A lab instrument's USB port is used only when someone fetches the log. Between times it has to be kept free of dust and ethanol from wiping.

What the cover meets, in mm:
- A port pocket 10.5 wide and 20 high with 1 mm corners, 4 deep, narrowing inward by 1° a side.
- A front plate 1 thick round it, with a window 14 wide. The window reaches 12 above the port's centre and 14.5 below it. The port's mouth is level with the plate's back.

What it must do:
- stay in by itself, and come out with a fingernail at about 10 N;
- stand no more than 1.5 proud of the front plate;
- need no tool or separate fastener.

Yearly: 1,000.

Holding by squeeze alone asks for a soft material that ethanol doesn't harm, so the cap is moulded in silicone as one piece.

Its plug is 10.7 × 20.2 mm, 0.2 mm over the pocket each way, and 3 mm deep, so it never reaches the bottom. I make it a hollow ring with a 0.8 mm wall. A solid block would resist the squeeze much more, while this wall gives way inward. The pull should be near 9 N, to be tested.

The cover plate is 13 × 23 mm and 2 thick. It fills the window with 0.5 mm to spare at the sides and top, and stands 1 mm proud. Below it 3 mm of the window stays open for a nail. There the plate's lower edge is undercut by half its thickness, which leaves a lip 1.3 mm deep to hook under. The outer edge is chamfered by 0.5 mm so that a cloth slides over it.

The part in FreeCAD (millimetres):

```python
"""USB cap."""

import FreeCAD as App
import Part
from FreeCAD import Vector

CAP_W = 13
CAP_H = 23
CAP_T = 2
PORT_W, PORT_H, PORT_L = 10.5, 20, 4  # for a USB type A plug or stick


def block(x, y, z):
    """A box between the limits x, y and z."""
    return Part.makeBox(x[1] - x[0], y[1] - y[0], z[1] - z[0], Vector(x[0], y[0], z[0]))


def rounded_block(w, h, z, r):
    """A box centred on the Z axis, between the limits z, with its upright edges rounded."""
    box = block((-w / 2, w / 2), (-h / 2, h / 2), z)
    upright = [e for e in box.Edges if abs(e.Vertexes[0].Z - e.Vertexes[1].Z) > 0.01]
    return box.makeFillet(r, upright)


cap = rounded_block(CAP_W, CAP_H, (0, CAP_T), 1)
cap = cap.makeChamfer(0.5, [e for e in cap.Edges if e.CenterOfMass.z > CAP_T - 0.01])
cap = cap.cut(block((-CAP_W, CAP_W), (-CAP_H, -PORT_H / 2 - 0.2), (0, CAP_T / 2)))  # a nail hooks under this lip

# squeezed in the port
plug = rounded_block(PORT_W + 0.2, PORT_H + 0.2, (1 - PORT_L, 0), 1.1)
plug = plug.cut(rounded_block(PORT_W - 1.4, PORT_H - 1.4, (1 - PORT_L, 0), 0.5))

result = cap.fuse(plug).removeSplitter()
Part.show(result)
```
